Wheels, gearbox sleeves and bearings on a robot's axles are held endwise by one M8 screw in each end of the axle. The screw's head is 13 mm across and needs something that passes its force to the outermost piece.

- The outermost piece is a hub with a 30 mm bore, chamfered to 31 mm; a sleeve with a 25 mm bore; or a bearing's inner ring, 30 mm inside and 40 mm outside.
- Beyond 40 mm, the bearing's outer ring stands still and mustn't be touched.
- The axle ends 1 mm short of that piece's face.
- The screw is tightened to 3 kN.
- Wet floors and fertiliser splash reach it.

One kind should serve all eight axle ends of a robot, 400 pieces a year.

A flat disc suits all three neighbours. Its outside is 38 mm: enough to bear on a 31 mm chamfered bore by 3.5 mm all round, and 1 mm a side inside the bearing's inner ring. The hole is 9 mm, for an M8 screw.

The axle stops 1 mm short, so the disc is clamped against the hub and not the shaft. It therefore bends like a small bridge. Across its middle, half of the 3 kN acts on an arm of about 7.5 mm, and 29 mm of width is left beside the hole. At 4 mm thick that gives about 145 MPa, against some 205 MPa for 304. The screw shouldn't be tightened much harder than asked.

Stainless steel needs no coating that the screw's head could scrape off. The disc is laser-cut and tumbled to take off the burr.

CAD program (CadQuery, mm):

```python
"""Axle washer."""

import cadquery as cq

CLEAR = {2: 2.2, 2.5: 2.7, 3: 3.4, 4: 4.5, 5: 5.5, 6: 6.6, 8: 9, 10: 11}
AXLE_COLLAR = 38
AXLE_WASHER_T = 4


def washer(bore, outside, t):
    return cq.Workplane("XY").circle(outside / 2).circle(bore / 2).extrude(t)


def make_axle_washer():
    return washer(CLEAR[8], AXLE_COLLAR, AXLE_WASHER_T)


result = make_axle_washer()
```
